A strap holds the front of the patient's own shoe onto an exoskeleton's footplate. It needs a pad underneath, so that strap and buckle do not press on the toes.

Take the strap's rivets as datum. They sit on lugs 123 mm apart over their outer faces, and the lugs end 9 mm above the rivets. The webbing is 38 mm wide and arches to 62 mm above the rivets, with a 72 x 44 mm buckle in the middle on top. The next strap's pad begins 34 mm from this strap's centreline. The strap comes in two halves, opened for every patient and pulled tight by hand, to about 100 N. The pad is wiped after each session. One per foot, 120 a year.

Pressure on the toes is the whole problem, so the pad has to be soft and wider than what lies on it. I cut it flat by laser from 8 mm closed-cell foam faced with wipe-clean fabric. It bends over the shoe by itself and needs no mould.

At 58 mm wide it stands 10 mm out on each side of the webbing and 7 mm beyond the buckle. That margin keeps their edges off the toes, but it does not take a full share of the pull. Through 8 mm of foam the load spreads some 8 mm past each edge of the webbing at best, so over 54 mm or 1.4 times the bare strap's width, and over less the softer the foam is. Its edge is 29 mm from the centreline, 5 mm short of the next pad.

It reaches from side to side, about 196 mm along the strap, and stops 13 mm above the rivets. That is 4 mm above the lugs, so the strap lies flat on them. Corners have a 16 mm radius, so they do not curl or catch on the shoe.

The model, in CadQuery:

```python
"""Toe pad. Lies over the shoe from lug to lug. It is bonded to one half of its strap, and the other slides on it."""

import math

import cadquery as cq

BALL_W = 123
TOP = 62  # height
FOOT_ARCH, FOOT_PAD_W, FOOT_PAD_END = (26, 51), 58, 13
PAD_T = 8
STRAP_END = 13
BEND_R, ARCH_R, CORNER_R = 50, 16, 16

lug_half, half = BALL_W / 2, FOOT_PAD_W / 2
end = -FOOT_PAD_END  # x of the pad's ends

# The side bend starts at bend_x, and its axis is at (bend_x, bend_y)
bend = math.atan2(lug_half - FOOT_ARCH[1], TOP - FOOT_ARCH[0])
bend_x = -FOOT_ARCH[0] + BEND_R * math.tan(bend / 2)
bend_y = lug_half - BEND_R


def foot_outline(x):
    """The outside of the strap's run, closed at x."""
    side = [(x, lug_half), (-FOOT_ARCH[0], lug_half), (-TOP, FOOT_ARCH[1])]
    return cq.Workplane("XY").polyline(side + [(px, -py) for px, py in side[::-1]]).close()


def rounded(block, by=0):
    """The block with the bends of the run, so far inside it."""
    block = block.edges("|Z").edges(">>X[1]").fillet(BEND_R - by)
    return block.edges("|Z").edges("<X").fillet(ARCH_R - by)


def draped(s, z, out, side=1):
    """A point of the flat pattern, as it lies so far outside the run."""
    if s >= bend_x:
        return cq.Vector(s, side * (lug_half + out), z)
    a = (bend_x - s) / BEND_R
    return cq.Vector(bend_x - (BEND_R + out) * math.sin(a), side * (bend_y + (BEND_R + out) * math.cos(a)), z)


def corner_edge(out, side, up):
    """The curve of a rounded corner, as it lies so far outside the run."""
    points = []
    for k in range(17):
        a = math.radians(90 * k / 16)
        s = end - CORNER_R * (1 - math.sin(a))
        z = half - CORNER_R + CORNER_R * math.cos(a)
        points.append(draped(s, up * z, out, side))
    return cq.Edge.makeSpline(points, parameters=list(range(17)))


def flat_face(points):
    return cq.Face.makeFromWires(cq.Wire.makePolygon(points, close=True))


# The bent sheet
outer = rounded(foot_outline(STRAP_END).extrude(half + 20, both=True))
inner = rounded(foot_outline(STRAP_END + 20).offset2D(-PAD_T).extrude(half + 21, both=True), PAD_T)
sheet = outer.cut(inner)

# The knife goes square through the sheet, around the pad
below, above = -PAD_T - 1, 1
knife = [
    cq.Face.makeRuledSurface(corner_edge(below, side, up), corner_edge(above, side, up))
    for side in (1, -1)
    for up in (1, -1)
]
for side in (1, -1):
    z = half - CORNER_R
    knife.append(
        flat_face(
            [
                draped(end, -z, below, side),
                draped(end, -z, above, side),
                draped(end, z, above, side),
                draped(end, z, below, side),
            ]
        )
    )
for z in (half, -half):
    near, far = draped(end - CORNER_R, z, below), draped(end - CORNER_R, z, above)
    knife.append(
        flat_face(
            [
                near,
                far,
                cq.Vector(-TOP - 8, far.y, z),
                cq.Vector(-TOP - 8, -far.y, z),
                cq.Vector(far.x, -far.y, z),
                cq.Vector(near.x, -near.y, z),
            ]
        )
    )

result = sheet.split(cq.Shell.makeShell(knife)).solids("<X")
```
